On each flank of a humanoid robot's knee is a round hole; through the outer one, fitters reach the joint's screws. Please design the lid, one design for both flanks.

The hole is 51 mm across, in the middle of a flat face 75 across, with a 20 degree lead-in 1.2 deep. On the inner flank the wall is only 3 thick. Behind the face 10 mm is free on the outer flank, but only 5 on the inner, where a cable loops. A notch in the face, 6 wide and 0.8 deep, runs in from the rear to 33 from the centre. On the outer flank a 14 mm cable hole, its middle 28.8 above the centre, breaks into the edge of the big hole; the lid has to cover that too.

The lid carries no load, but has to stay on through kicks and falls. No screw may show, and a fitter with a flat blade should have it off in seconds, without marking the painted face. Dry indoor use. We need 1200 a year.

A lid that shows no screw and comes off with a blade can be held by a rubber ring. I turn it from 6061 and anodise it dark.

The disc is 72 across and 2 thick. That keeps it 1.5 inside the edge of the flat and lets it cover the last 3 mm of the notch, where the blade gets under it. It also covers the cable hole, which reaches 35.8 from the centre, though only by 0.2.

Behind it a spigot of 49.4 reaches 4.2 into the hole. Its groove has a floor of 47.6, which leaves 1.7 to the hole's wall, so a 2 mm O-ring is squeezed by 0.3. The thin inner wall decides where the groove lies: 0.7 to 3.2 behind the face. Wherever the ring settles in it, its middle bears between 1.7 and 2.2 deep, past the lead-in and short of the wall's inner edge. At the cable hole the outer flank's wall is open for 11.5 mm; the ring bridges that gap and grips on the other 93% of its round.

The outer edge is stepped down by 0.7 over a 3 mm rim.

The part in OpenSCAD (millimetres):

```openscad
// Knee disc.

$fn = 180;

output_circle = 40;
output_screw_head = 10;  // M6
disc = 72;

DISC_THICKNESS = 2;
KNEE_RIM = [3, 0.7];  // width and depth of the step round a knee disc
// holds a knee disc, which is levered out at a notch behind
O_RING = 2;
O_RING_GROOVE = 2.5;
O_RING_SQUEEZE = 0.3;
O_RING_SUNK = 0.7;

// The pocket that takes the heads of a module's output screws.
head_room = output_circle + output_screw_head + 1;

KNEE_GROOVE = head_room / 2 + O_RING_SQUEEZE - O_RING;

module knee_disc_profile() {
    lip = KNEE_GROOVE + 0.9;
    flank = -O_RING_SUNK - O_RING_GROOVE;
    r = disc / 2;
    rim = DISC_THICKNESS - KNEE_RIM[1];

    polygon([
        [0, flank - 1],
        [lip, flank - 1],
        [lip, flank],
        [KNEE_GROOVE, flank],
        [KNEE_GROOVE, -O_RING_SUNK],
        [lip, -O_RING_SUNK],
        [lip, 0],
        [r, 0],
        [r, rim - 0.5],
        [r - 0.5, rim],
        [r - KNEE_RIM[0], rim],
        [r - KNEE_RIM[0] - KNEE_RIM[1], DISC_THICKNESS],
        [0, DISC_THICKNESS]
    ]);
}

rotate_extrude()
    knee_disc_profile();
```
